The tall stand of a conveyor has two pairs of tilting plates, and each pair needs a tie across it, so 400 a year. The plates' outer faces are 370 mm apart, and their tops are flanges 80 mm wide that reach 45 mm inwards. From the middle of the stand, M6 screws pass through the flanges 160 mm out on each side, two a side, 30 mm apart along the belt, and the pair must be able to shift 28 mm along the belt when the stand is set. The upper tie is also clamped between the flanges and the conveyor's feet, and passes on at most 1.2 kN.

The weight goes straight down through the clamped faces, so the tie can be a flat plate. It is laser cut from 4 mm mild steel and zinc plated, with no bends.

At 370 long it ends flush with the outer faces of the tilting plates, and at 76 wide it stays within their 80 flanges.

The screws need to shift 28 and are 30 apart, so one slot on each side takes both. It is 6.6 wide, 58 between end centres, and lies 160 from the middle. That leaves 5.7 of metal at each end of the slot. Six more slots, 80 long, run across the middle.

The outline and all the slots come from one laser program, and the plate fits either way round and either way up.

The model, in FreeCAD:

```python
"""Shelf."""

import FreeCAD as App
import Part
from FreeCAD import Vector

CLEAR = {5: 5.5, 6: 6.6, 8: 9}
MOUNT_Y = 160
MOUNT_PITCH = 30
PIVOT_OFF = 14
SHELF_W = 76
SHELF_T = 4
TILT_Y = 185

Z = Vector(0, 0, 1)


def slot(length, width):
    r = width / 2
    x = length / 2 - r
    wire = Part.Wire([
        Part.LineSegment(Vector(-x, -r, 0), Vector(x, -r, 0)).toShape(),
        Part.Arc(Vector(x, -r, 0), Vector(x + r, 0, 0), Vector(x, r, 0)).toShape(),
        Part.LineSegment(Vector(x, r, 0), Vector(-x, r, 0)).toShape(),
        Part.Arc(Vector(-x, r, 0), Vector(-x - r, 0, 0), Vector(-x, -r, 0)).toShape(),
    ])
    wire.translate(Vector(0, 0, -1))
    return Part.Face(wire).extrude(Z * (SHELF_T + 2))


shelf = Part.makeBox(SHELF_W, 2 * TILT_Y, SHELF_T, Vector(-SHELF_W / 2, -TILT_Y, 0))
upright = [e for e in shelf.Edges if e.BoundBox.ZLength > SHELF_T / 2]
shelf = shelf.makeFillet(3, upright)

mount_slot = slot(MOUNT_PITCH + 2 * PIVOT_OFF + CLEAR[6], CLEAR[6])
slots = [mount_slot.translated(Vector(0, y, 0)) for y in (-MOUNT_Y, MOUNT_Y)]

long_slot = slot(80, CLEAR[6])
long_slot.rotate(Vector(0, 0, 0), Z, 90)
for x in (-MOUNT_PITCH / 2, MOUNT_PITCH / 2):
    for y in (-96, 0, 96):
        slots.append(long_slot.translated(Vector(x, y, 0)))

result = shelf.cut(slots)
Part.show(result)
```
